A service hatch on a robot's connector box is opened to change batteries and to grease a gear, then closed again with the same seal. Design that seal.

All positions are from the lower left corner of the opening in the box, which is 52 mm wide and 124 high with 6 mm corners. The hatch is a flat steel plate, 2 mm thick. It covers x = -13 to 65 and heights -12 to 136, also with 6 mm corners. Six M4 screws pull it against the box, at x = -7 and 59 and heights -4, 62 and 128. Their nuts are open to the inside of the box.

With the screws tight, the plates should stand 1.7 mm apart. Outside there is abrasive dust and some spray, and grease may get on the seal. Allow for 400 a year.

The seal is reused and may touch grease, so it is nitrile rubber, which withstands both. Foam would suit a loose gap, but here six screws pull the plates together.

The sheet is 2 mm thick. At 1.7 mm it is squeezed by 15%. That is modest, but it still bows a 2 mm hatch between its screws, which are 66 mm apart. Common nitrile of 60 Shore A (about 4 MPa) pushes with at least 4 x 0.15 x 13 = 7.8 N on each millimetre of a side, so 15.6 N/mm on both. A plate 78 wide and 2 thick, held level at the middle screws but free to tilt at the end ones, bows under that push by about 15.6 x 66^4 / (185 x 210,000 x 52) = 0.15 mm, half of the 0.3 mm squeeze. The rubber pushes less where the plate gives way, but friction against the plates stiffens it and adds to the bow. So the sheet has to be soft, 40 Shore A, which is less than half as stiff, and the screws are tightened evenly, only until the plates stand 1.7 mm apart beside them. On the first box, the gap midway between screws should be measured: if it is over 1.9 mm, the hatch must be 3 mm thick.

It fills the whole overlap: 78 x 148 mm outside, with the 52 x 124 opening cut out. That makes a band 13 mm wide at the sides and 12 at the ends. The screws pass through the band in 4.5 mm holes. This matters because their nuts open into the box: rubber has to lie round each screw on all sides. Beside the opening, 4.75 mm remains inward of a hole and 3.75 outward. The screws also hold the gasket in place while the hatch goes on.

It is laser cut from flat sheet, without a tool.

The part in FreeCAD (millimetres):

```python
"""Hatch gasket, seen from outside the box. The lower left corner of the opening is at x = -68, y = 84; z = 0 lies on the box."""

import FreeCAD as App
import Part
from FreeCAD import Vector

CLEAR = {3: 3.4, 4: 4.5, 5: 5.5, 6: 6.6, 8: 9, 10: 11}
LID_GASKET = {"free": 2, "fitted": 1.7}  # thicknesses
# a sheet on a rubber gasket, with six M4 screws
CELL_HATCH = {
    "outside": ((-81, -3), (72, 220)),
    "window": ((-68, -16), (84, 208)),
    "screws": [(y, z) for y in (-75, -9) for z in (80, 146, 212)],
}  # carries the cells


def oblong(xs, ys, r, thickness):
    box = Part.makeBox(xs[1] - xs[0], ys[1] - ys[0], thickness, Vector(xs[0], ys[0], 0))
    corners = [e for e in box.Edges if e.BoundBox.ZLength > thickness / 2]
    return box.makeFillet(r, corners)


hatch = CELL_HATCH
thickness = LID_GASKET["free"]

blank = oblong(*hatch["outside"], 6, thickness)
window = oblong(*hatch["window"], 6, thickness)
screws = [Part.makeCylinder(CLEAR[4] / 2, thickness, Vector(x, y, 0)) for x, y in hatch["screws"]]

result = blank.cut([window] + screws)
Part.show(result)
```
